This inner member passes 800 N·m from six 18 mm balls on a 54 mm circle to a splined shaft, and 20,000 are made a year. The joint bends up to 30°, and the balls' plane then tips 15° against the race, inside a cage with a 50 mm spherical bore centred 4 mm from the ball plane toward the shaft's far end. On the shaft, measured from the ball plane in that same direction, are a 25 × 23 × 1 spline, a collar whose 45° cone widens from 24.8 mm across at 13.1 mm to 26 mm at 13.7 mm, and a snap ring groove whose near side is at −10.1 mm.

Each ball presses with 800/(6 × 0.027 × sin 35°) = 8.6 kN on a track flank, so the skin must be hard and the core tough: 16MnCr5, forged and carburised.

The six tracks are straight, with a pointed-arch section that touches the ball 35° from its ridge. One push through a pot broach cuts all six. They stay unground, and the hardened races are matched with graded balls.

At 30° of bend a ball moves about 27 × tan 15° = 7.2 mm along the race. The body runs from −10 to 14 mm, so the contact stays on the track. Its outside is a 49.94 mm sphere about the cage's centre. Under the tracks 5.3 mm of steel remain over the spline's roots. A 45° chamfer at the 14 mm end seats on the collar's cone, and the other face stops 0.1 mm short of the snap ring groove.

CAD program (CadQuery, mm):

```python
"""Plunging race."""

from math import acos, cos, pi, radians, sin, sqrt, tan
import cadquery as cq

BALLS, BALL_R = 6, 9
TRACK_PLAY, SPHERE_PLAY = 0.015, 0.03  # the pieces are gauged, sorted and matched with graded balls to keep these
LEAD_IN_R = 13.3  # the chamfer of the race's spline; it seats on the shaft's collar
MODULE, FLANK, SHIFT = 1, 20, 0.8
BAR_TEETH = 23
BACKLASH = 0.02
PLUNGE_PITCH_R, CAGE_OFFSET = 27, 4
PLUNGE_ARCH = (1.08 * BALL_R, 35)
PLUNGE_RACE_R = 25
PLUNGE_RACE_Z = (-10, 14)


def tip_r(teeth):
    return MODULE * (teeth / 2 + SHIFT + 0.1)


def root_r(teeth):
    return MODULE * (teeth / 2 + SHIFT - 1)


def polar(r, angle):
    return r * cos(angle), r * sin(angle)


def at_height(sphere_r, z, centre=0):
    return sqrt(sphere_r**2 - (z - centre) ** 2), z


def spline_outline(workplane, teeth, inner_r, outer_r, thicker=0):
    """Involute teeth between two radii, with a gap on +X."""
    pitch_r = MODULE * teeth / 2
    base_r = pitch_r * cos(radians(FLANK))
    curve = sqrt(((inner_r + outer_r) / 2) ** 2 - base_r**2)
    thickness = MODULE * (pi / 2 + 2 * SHIFT * tan(radians(FLANK))) + thicker
    involute = lambda r: tan(acos(base_r / r)) - acos(base_r / r)
    half = lambda r: thickness / (2 * pitch_r) + involute(pitch_r) - involute(r)
    corners = [(inner_r, -1, inner_r), (outer_r, -1, curve), (outer_r, 1, outer_r), (inner_r, 1, curve)]
    points = [(polar(r, pi * (2 * k + 1) / teeth + side * half(r)), arc) for k in range(teeth) for r, side, arc in corners]
    outline = workplane.moveTo(*points[-1][0])
    for point, arc in points:
        outline = outline.radiusArc(point, -arc)
    return outline.close()


END_R = tip_r(BAR_TEETH)
RACE_BORE_R, RACE_ROOT_R = root_r(BAR_TEETH) + 0.2, END_R + 0.2


def flank_centre(flank_r, contact):
    return polar(flank_r - BALL_R - TRACK_PLAY, radians(contact))


def track_section(workplane, arch, r, way):
    """The pointed arch round a ball at radius r; way is 1 for an outer track and -1 for an inner one."""
    back, side = flank_centre(*arch)
    x, tip = r - way * back, sqrt(arch[0] ** 2 - side**2)
    return (
        workplane.moveTo(x - tip, 0)
        .threePointArc((x, arch[0] - side), (x + tip, 0))
        .threePointArc((x, side - arch[0]), (x - tip, 0))
        .close()
    )


SPHERE_R = PLUNGE_RACE_R - SPHERE_PLAY
bottom, top = PLUNGE_RACE_Z

race = (
    cq.Workplane("XZ")
    .moveTo(*at_height(SPHERE_R, bottom, CAGE_OFFSET))
    .radiusArc(at_height(SPHERE_R, top, CAGE_OFFSET), -SPHERE_R)
    .lineTo(LEAD_IN_R, top)
    .lineTo(RACE_BORE_R, top - LEAD_IN_R + RACE_BORE_R)
    .lineTo(RACE_BORE_R, bottom)
    .close()
    .revolve(360, (0, 0, 0), (0, 1, 0))
)

below = (0, 0, -PLUNGE_RACE_R)
track = track_section(cq.Workplane("XY", origin=below), PLUNGE_ARCH, PLUNGE_PITCH_R, -1).extrude(2 * PLUNGE_RACE_R)
for k in range(BALLS):
    race = race.cut(track.rotate((0, 0, 0), (0, 0, 1), 360 / BALLS * k))

spline = spline_outline(
    cq.Workplane("XY", origin=below), BAR_TEETH, RACE_BORE_R, RACE_ROOT_R, BACKLASH
).extrude(2 * PLUNGE_RACE_R)

result = race.cut(spline)
```
